- Underside skin of the starboard half of a drone's inverted-V tail.
- Datum: the panel's upper end, and the hinge line of its control surface.
- Upper end: nose 237 mm ahead of the hinge line, 21 mm deep. Lower end, 987 mm down the slope: nose 347 mm ahead, 24 mm deep.
- Control surface: full length, nose radius 12 mm, 25° each way.
- Servo: arm 493.5 mm down, working below the skin, with its pushrod running aft. The case is 52 mm long and starts 10 mm further down; its flange lies 35 to 113 mm ahead, seated on a rib's face 19 mm down from the arm. It comes out from below, moving up the slope first.
- A lid covers that way out, on four 2.9 mm screws at 84 x 95 mm: 54 mm up the slope from the arm and 30 mm down, 33 and 128 mm ahead of the hinge line.
- An antenna rod lies outside along the deepest line and ends 952 mm down. Its 2 mm lead enters there.
- Air load on the panel: about 140 N. Rigid foam backs the skin.
- 60 a year.

The tail sits far behind the balance point, so the skin should be as thin as it can be handled: 0.5 mm ABS, with the foam behind it against buckling. It is thermoformed over a plug and then routed.

The rear edge is cut straight, 6 mm ahead of the hinge line. It shrouds the control surface's nose. At 25° the nose's corner reaches 3.5 mm ahead of the hinge line, so it stays clear.

The servo opening is 63.5 mm down the slope by 86 mm, with 4 mm to spare at each end of the flange. It lies wholly above the servo's seat, the way the servo has to slide. A slot 19 mm wide for the arm and pushrod runs from it out through the rear edge. Four 3.4 mm holes take the lid's screws.

The antenna's lead enters by a 6.5 mm hole, 965 mm down and on the deepest line, just beyond the rod's end.

The part in CadQuery (millimetres):

```python
"""Tail inner starboard. Drawn for port and mirrored at the end.

In the result X runs up the slope, Y aft, and the underside faces -Z. The panel's upper end is at x = -46.7, the hinge line at y = 2532, z = 0.
"""

import math
import cadquery as cq

THIN_SKIN = 0.5  # of the outer wings, the tail, the control surfaces and the fairings round the boom tubes
SEAM = 0.3
PLY_MID = 4
CLEAR = {3: 3.4, 4: 4.5, 5: 5.5, 6: 6.6, 8: 9}
WEDGE = 8.4
FLAP_BAY = 468
FLAP_CHORD = 88
FLAP_MID = 24
FLAP_END = 8
FLAP_SPAN = FLAP_MID + 2 * (FLAP_BAY + FLAP_END) + 1
FLAP_FLOAT = 3  # at each end; the middle hinge locates the surface, and 50 K lengthen either half by 1.8
FLAP_PITCH = FLAP_SPAN + 2 * FLAP_FLOAT + PLY_MID  # between the middles of the ribs that carry it
SHROUD = 6
SERVO_Y = -60
SERVO_OPENING = ((-46, 17.5), (-117, -31))
SERVO_LID_SCREWS = ((-54, 30), (-128, -33))
TAIL_SLOPE = 46
TAIL_TE = 2620
ELBOW_R = 110
ELBOW_LEG = ELBOW_R * math.tan(math.radians(TAIL_SLOPE / 2))
TOP_SECTION, ROOT_SECTION = (2295, TAIL_TE, 21, WEDGE), (2185, TAIL_TE, 24, WEDGE)
TAIL = [(ELBOW_LEG, *TOP_SECTION), (ELBOW_LEG + FLAP_PITCH, *ROOT_SECTION)]
RUDDER_X, HINGE_Y = ELBOW_LEG + FLAP_PITCH / 2, TAIL_TE - FLAP_CHORD


def sin(angle):
    return math.sin(math.radians(angle))


def cos(angle):
    return math.cos(math.radians(angle))


def between(rows, x):
    """The row at x, on a straight line between the rows."""
    a, b = rows
    return tuple(p + (q - p) * (x - a[0]) / (b[0] - a[0]) for p, q in zip(a, b))


def surface(le, te, high, angle, wall):
    """The points of an aerofoil's underside, from the nose to the trailing edge: two Bezier curves and a line."""
    chord, slope = te - le, math.tan(math.radians(angle))
    top, crest, knee = high - wall, le + 0.3 * chord, te - min(110, 0.38 * chord)
    level = lambda y: (te - y) * slope - wall / cos(angle)
    end, run = te - wall / sin(angle), knee - crest
    points = [
        (le + wall, 0),
        (le + wall, 0.55 * top),
        (le + 0.12 * chord + wall / 2, top),
        (crest, top),
        (crest + 0.4 * run, top),
        (knee - 0.3 * run, level(knee - 0.3 * run)),
        (knee, level(knee)),
        (end, level(end)),
    ]
    return [(y, -z) for y, z in points]


def skin_section(row, walls):
    outer, inner = (surface(*row[1:], wall) for wall in walls)
    return (
        cq.Workplane("YZ", origin=(row[0], 0, 0))
        .moveTo(*outer[0])
        .bezier(outer[1:4], includeCurrent=True)
        .bezier(outer[4:7], includeCurrent=True)
        .lineTo(*outer[7])
        .lineTo(*inner[7])
        .lineTo(*inner[6])
        .bezier(inner[5:2:-1], includeCurrent=True)
        .bezier(inner[2::-1], includeCurrent=True)
        .close()
        .val()
    )


def panel_skin(rows, walls):
    """The lower skin of a panel, less half a seam at each end."""
    ends = rows[0][0] + SEAM, rows[-1][0] - SEAM
    return cq.Solid.makeLoft([skin_section(between(rows, x), walls) for x in ends], True)


def bore(start, way, d, depth):
    return cq.Solid.makeCylinder(d / 2, depth, start, way)


def servo_opening(x, y):
    """The opening that the servo comes out by, with the slot for its arm and pushrod."""
    xs, ys = SERVO_OPENING
    slot = cq.Workplane("XY").center(x, y + SERVO_Y + 23).slot2D(100, 19, 90).extrude(-40)
    return (
        cq.Workplane("XY")
        .center(x + sum(xs) / 2, y + sum(ys) / 2)
        .rect(xs[1] - xs[0], ys[1] - ys[0])
        .extrude(-40)
        .edges("|Z")
        .fillet(5)
        .union(slot)
    )


def servo_lid_screws(skin, x, y):
    """Points and outward normals on the panel's underside."""
    xs, ys = SERVO_LID_SCREWS
    spots = []
    for u in xs:
        for v in ys:
            line = cq.Edge.makeLine(cq.Vector(x + u, y + v, 0), cq.Vector(x + u, y + v, -50))
            hit = min(skin.intersect(line).Vertices(), key=lambda vertex: vertex.Z)
            face = min(skin.Faces(), key=lambda f: f.distance(hit))
            normal = face.normalAt(hit.Center())
            spots.append((hit.Center(), normal * -math.copysign(1, normal.z)))
    return spots


# where the antenna's lead enters
feed_row = between(TAIL, TAIL[1][0] - 22)
TAIL_FEED = cq.Vector(feed_row[0], feed_row[1] + 0.3 * (feed_row[2] - feed_row[1]), -feed_row[3])

skin = panel_skin(TAIL, (0, THIN_SKIN))
rudder_space = (
    cq.Workplane("XY")
    .box(1200, 200, 100, centered=(False, False, True))
    .translate((0, HINGE_Y - SHROUD, 0))
)

piece = (
    cq.Workplane(obj=skin)
    .cut(rudder_space)
    .cut(servo_opening(RUDDER_X, HINGE_Y))
    .cut(cq.Workplane(obj=bore(TAIL_FEED - cq.Vector(0, 0, 5), cq.Vector(0, 0, 1), 6.5, 10)))
)
for point, way in servo_lid_screws(skin, RUDDER_X, HINGE_Y):
    piece = piece.cut(cq.Workplane(obj=bore(point + way * 4, way * -1, CLEAR[3], 8)))

result = piece.mirror("YZ")
```
